Needed: an intermediate gear that idles on a turning steel axle, 3 mm thick, in the wheel drive of a classroom robot. Heights are along the axle from the middle of the gearbox.

It is driven at 4:1 by a nylon pinion with 9 teeth, module 0.5, 20 degrees, shift +0.3, which spans -3.95 to 0.8. It drives, at 2:1, an acetal wheel with 20 teeth, module 0.75, shift -0.2, which spans 2.95 to 4.45. Both turn on one pin, 11.15 mm from the axle.

Its neighbours on the axle have end faces at -2.2 and 5.3. Below, the teeth of a crown gear reach up to -2.7. The housing's walls are 10 mm from the axle.

At stall it carries 0.028 N m; it normally turns at about 760 rpm, greased. Make 80,000 a year, cheaply.

The two ratios fix the teeth: 36 at module 0.5 below, 10 at module 0.75 above. Moulding both in one piece of acetal needs no joint between them, and acetal runs well on greased steel.

The wheel spans -1.6 to 0.2, inside the driving pinion's length and 1.1 mm above the crown gear's teeth. Its tip radius is 9.35 mm, so it clears the housing. The small pinion goes on to 5.1, past the whole face of its mate, and leaves 0.2 mm to the next piece on the axle. A hub of 5.2 mm takes the thrust at the other end, again with 0.2 mm.

The pinion's teeth bear 0.028 N m / 3.75 mm = 7.5 N. On 1.5 mm of face, with a form factor of 0.2, that makes about 33 MPa, half of acetal's yield. The bore is 3.15 mm, and 1.3 mm of wall remains under the pinion's teeth. The three gates are sunk 0.4 mm in the wheel's back.

CAD program (build123d, mm):

```python
"""Second gear. Idles on the output axle."""

from math import acos, cos, pi, radians, sin, tan
from build123d import *

DRAFT = 1
LEAN = tan(radians(DRAFT))
LEAD_IN = 0.3
GEAR_PLAY = 0.15
MODULE, COARSE_MODULE, PRESSURE_ANGLE, BACKLASH = 0.5, 0.75, 20, 0.15           # the two slow meshes are coarser
IDLER_TEETH = 36
PINION_TEETH = 10
SHIFT, COARSE_SHIFT = 0.3, 0.2                          # profile shift of the pinions, taken off their wheels
CLOSING = 0.1                                           # the spindles stand this much closer, since load opens the bearings' play
IDLER_Z = (-2, -1.6, 0.2, 5.1)                          # hub, wheel, pinion, top: from the middle of the case
HUB_D = 5.2
GATES, GATE_R, DIMPLE_D, DIMPLE_DEPTH = 3, 3.7, 2, 0.4  # a gear's gates lie sunk in its web, off the running faces
AXLE_D = 3
ON_BASE = (Align.CENTER, Align.CENTER, Align.MIN)


def polar(r, angle):
    return r * cos(angle), r * sin(angle)


def mouth_of(builder):
    """The edges of the bore in a piece's lowest face."""
    return builder.faces().sort_by(Axis.Z)[0].inner_wires()[0].edges()


def half_tooth(module, teeth, shift, r):
    """Half the angle that an involute tooth takes up at radius r."""
    alpha = radians(PRESSURE_ANGLE)
    there = acos(min(1, module * teeth / 2 * cos(alpha) / r))
    return (pi / 2 + 2 * shift * tan(alpha)) / teeth + tan(alpha) - alpha - tan(there) + there


def gear(module, teeth, shift, z, backlash=0, deeper=CLOSING):
    """Involute outline with a tooth on +x and round roots; its teeth are thinner by its share of the backlash."""
    pitch_r = module * teeth / 2
    tip, root = pitch_r + module * (1 + shift), pitch_r - module * (1.25 - shift) - deeper
    foot = max(pitch_r * cos(radians(PRESSURE_ANGLE)), root + module / 4)
    flank = [(r, half_tooth(module, teeth, shift, r) - backlash / 2 / pitch_r) for r in (foot, (foot + tip) / 2, tip)]
    step = 2 * pi / teeth
    with BuildSketch(Plane.XY.offset(z)) as outline:
        with BuildLine():
            for k in range(teeth):
                rising = [polar(r, k * step - a) for r, a in flank]
                falling = [polar(r, k * step + a) for r, a in flank[::-1]]
                ThreePointArc(*rising)
                Line(rising[-1], falling[0])
                ThreePointArc(*falling)
                ThreePointArc(falling[-1], polar(root, (k + 0.5) * step), polar(foot, (k + 1) * step - flank[0][1]))
        make_face()
    return outline.sketch


def gate_dimples(z):
    """The hollows in the back of a wheel, at level z, in which the nibs of its gates stand."""
    with BuildPart() as dimples:
        with Locations((0, 0, z)), PolarLocations(GATE_R, GATES):
            Cone(DIMPLE_D / 2, DIMPLE_D / 2 - DIMPLE_DEPTH, DIMPLE_DEPTH, align=ON_BASE)
    return dimples.part


levels = IDLER_Z
hub_d = HUB_D
wheel_outline = gear(MODULE, IDLER_TEETH, -SHIFT, IDLER_Z[1], BACKLASH)
bore = AXLE_D

hub, wheel, pinion, top = levels
with BuildPart() as cluster:
    with Locations((0, 0, hub)):
        Cone(hub_d / 2, hub_d / 2 + (wheel - hub) * LEAN, wheel - hub, align=ON_BASE)
    extrude(wheel_outline, pinion - wheel)
    extrude(gear(COARSE_MODULE, PINION_TEETH, COARSE_SHIFT, pinion, BACKLASH / 2), top - pinion)
    Hole((bore + GEAR_PLAY) / 2)
    chamfer(mouth_of(cluster), LEAD_IN)
    add(gate_dimples(wheel), mode=Mode.SUBTRACT)

result = cluster.part
```
